We need the pressure plate of a small friction brake in a prosthetic elbow. Disc springs push it against an acetal washer, and the washer rubs on the swinging forearm beam.

Datum: the washer's face, on the pivot's axis. The washer is 30 mm in diameter. The plate lives in a fork ear that reaches from 0.3 to 6.0 mm behind that face, in a bore of 26.00 mm. A keyway 3.04 mm wide opens from the bore and ends beyond 16 mm from the axis. The pivot is 7.97 mm in diameter. The springs are 16 mm across and press with 930 N on the back.

The plate has to move freely along the pivot, so that the whole spring force reaches the washer as it wears. It must not turn: its share of the brake torque is 2 N m. Sweat may get in. Yearly need: 120.

The plate slides, stays square to the washer and takes 2 N m without turning. It is turned from stainless 303, with friction face, bore and rim cut in one chucking so that they run true to each other.

The rim is 25.96 mm and the bore 8.00 mm, which gives a free slide in the ear and on the pivot. A thickness of 5.5 mm nearly fills the ear. That is still a short guide: 0.03 mm of play over 4.9 mm of straight bore would let a loose plate tilt by 0.35°. The springs keep it square, as they press its face flat on the washer.

The middle of the friction face is hollowed 0.3 mm deep to a diameter of 18 mm. Pressure then acts only near the rim, at a mean radius of about 11 mm, where it gives more torque and a steadier one. The ring left bears 930 / 250 mm² = 3.7 MPa, which acetal stands.

A 2.98 mm hole, 5 mm deep from the rim, takes a pressed 3 mm key pin. In the keyway the pin carries 2 / 0.0145 = 138 N.

The part in OpenSCAD (millimetres):

```openscad
// Brake plate.

$fn = 96;
eps = 0.05;

PRESS = 0.02;
PIVOT_D = 8;
// bore of the ear, thickness of the plate, and the hollow in its friction face: diameter, depth
BRAKE_D = 26;
BRAKE_T = 5.5;
BRAKE_RELIEF = [18, 0.3];
BRAKE_KEY = [3, 8];  // diameter, length
BRAKE_KEY_R = 8;

module brake_plate_profile() {
    r = BRAKE_D / 2 - 0.02;
    bore = PIVOT_D / 2;
    hollow = BRAKE_RELIEF[0];
    deep = BRAKE_RELIEF[1];
    polygon([
        [bore, deep + 0.3],
        [bore + 0.3, deep],
        [hollow / 2 - deep, deep],
        [hollow / 2, 0],
        [r - 0.3, 0],
        [r, 0.3],
        [r, BRAKE_T - 0.3],
        [r - 0.3, BRAKE_T],
        [bore, BRAKE_T]
    ]);
}

module brake_key_hole() {
    translate([0, BRAKE_D / 2, BRAKE_T / 2])
        rotate([90, 0, 0])
            translate([0, 0, -eps])
                cylinder(d = BRAKE_KEY[0] - PRESS, h = BRAKE_D / 2 - BRAKE_KEY_R + eps);
}

module plate() {
    difference() {
        rotate_extrude() brake_plate_profile();
        brake_key_hole();
    }
}

plate();
```
